- Roof sheet behind the lid of an enclosed laser cutter; no straight line may lead from the chamber out past the lid's rear edge.
- Datum: cabinet front and top face. The sheet fills the 1430 between two consoles and ends at the rear wall, 1420 back. An inner wall supports it at 1195.
- The lid hinges 720 back and 14 down, and opens 87°. Shut, its rear edge lies 734 back and is turned down 25. Its top rear corner sweeps a radius of 19 about the hinge, the turned-down edge 18.
- The lid's side plates, between 708 and 712 from the middle, reach 30 down. Their rounded rear lower corner sweeps a radius of 19.3 about the hinge.
- Keep everything within 80 of the top face; the gantry runs below.
- Gas struts stop the open lid; the sheet may back it up lightly.
- 300 a year.

A flat sheet would leave an open slit behind the lid. So I step its front edge down into a gutter that the lid's turned-down edge hangs into. Light that gets over the gutter's lip meets the gutter's back wall and can't go straight up.

The hinge sets the sizes. The back wall stands at 741, about 2 mm outside the lid's sweep. The gutter's floor lies 35.5 down, which leaves 3.7 mm under the lid's edge as it swings, and 2.2 mm under its side plates. The lip, 11 high, stands where that edge arrives at 87°, so it backs up the open lid. It stops 15 mm short at both ends, because the lid's side plates come down there.

All this is one piece of 1.5 mm DC01 with three folds, which also stiffen the front edge across 1430 mm. Laser and brake make it without special tools. It is welded into the hood and powder-coated.

The part in OpenSCAD (millimetres):

```openscad
/* Top cover. Its front edge steps down into a gutter that traps the light behind the lid; the open lid's heel stands against the gutter's lip.
Drawn in its place in the cabinet: y runs back from the front, z up from the ground, and the top face lies at z = 1080. */

$fn = 96;

DEPTH = 1420;
TOP = 1080;
BAY = 715;  // half the opening between the consoles
SKIN = 1.5;
COVER_Y = 741;
GUTTER_DROP = 37;
GUTTER_LIP = 11;
LID_ANGLE = 87;
HINGE_Y = 720;
HINGE_Z = 1066;
LID_TAIL = 14;
LID_REAR = HINGE_Y + LID_TAIL;
LID_T = 1.2;
LID_HEEL = 25;

low = TOP - GUTTER_DROP;
lip = HINGE_Y + (LID_REAR - LID_T - HINGE_Y) * cos(LID_ANGLE)
    + (TOP - LID_HEEL - HINGE_Z) * sin(LID_ANGLE) - SKIN;

// Bends have an inner radius of one thickness and an outer radius of two.
inner = SKIN;
outer = 2 * SKIN;
top_bend = [COVER_Y + outer, TOP - outer];
gutter_bend = [COVER_Y - inner, low + outer];
lip_bend = [lip + outer, low + outer];

function arc(centre, r, from, to) =
    let (n = ceil($fn * abs(to - from) / 360))
    [for (k = [0:n]) let (a = from + (to - from) * k / n) centre + r * [cos(a), sin(a)]];

// A (y, z) profile extruded along x, centred on the cabinet.
module prism(points, length) {
    rotate([90, 0, 90])
        linear_extrude(height = length, center = true)
            polygon(points);
}

// The top, its front edge and the floor of the gutter.
module cover() {
    prism(concat(
        [[DEPTH, TOP]],
        arc(top_bend, outer, 90, 180),
        arc(gutter_bend, inner, 0, -90),
        [[lip + 2 * SKIN, low + SKIN], [lip + 2 * SKIN, low]],
        arc(gutter_bend, outer, -90, 0),
        arc(top_bend, inner, 180, 90),
        [[DEPTH, TOP - SKIN]]
    ), 2 * BAY);
}

// The gutter's lip, short of the cover's ends.
module flange() {
    prism(concat(
        [[lip, low + GUTTER_LIP]],
        arc(lip_bend, outer, 180, 270),
        [[lip + 3 * SKIN, low], [lip + 3 * SKIN, low + SKIN]],
        arc(lip_bend, inner, 270, 180),
        [[lip + SKIN, low + GUTTER_LIP]]
    ), 2 * (BAY - 15));
}

union() {
    cover();
    flange();
}
```
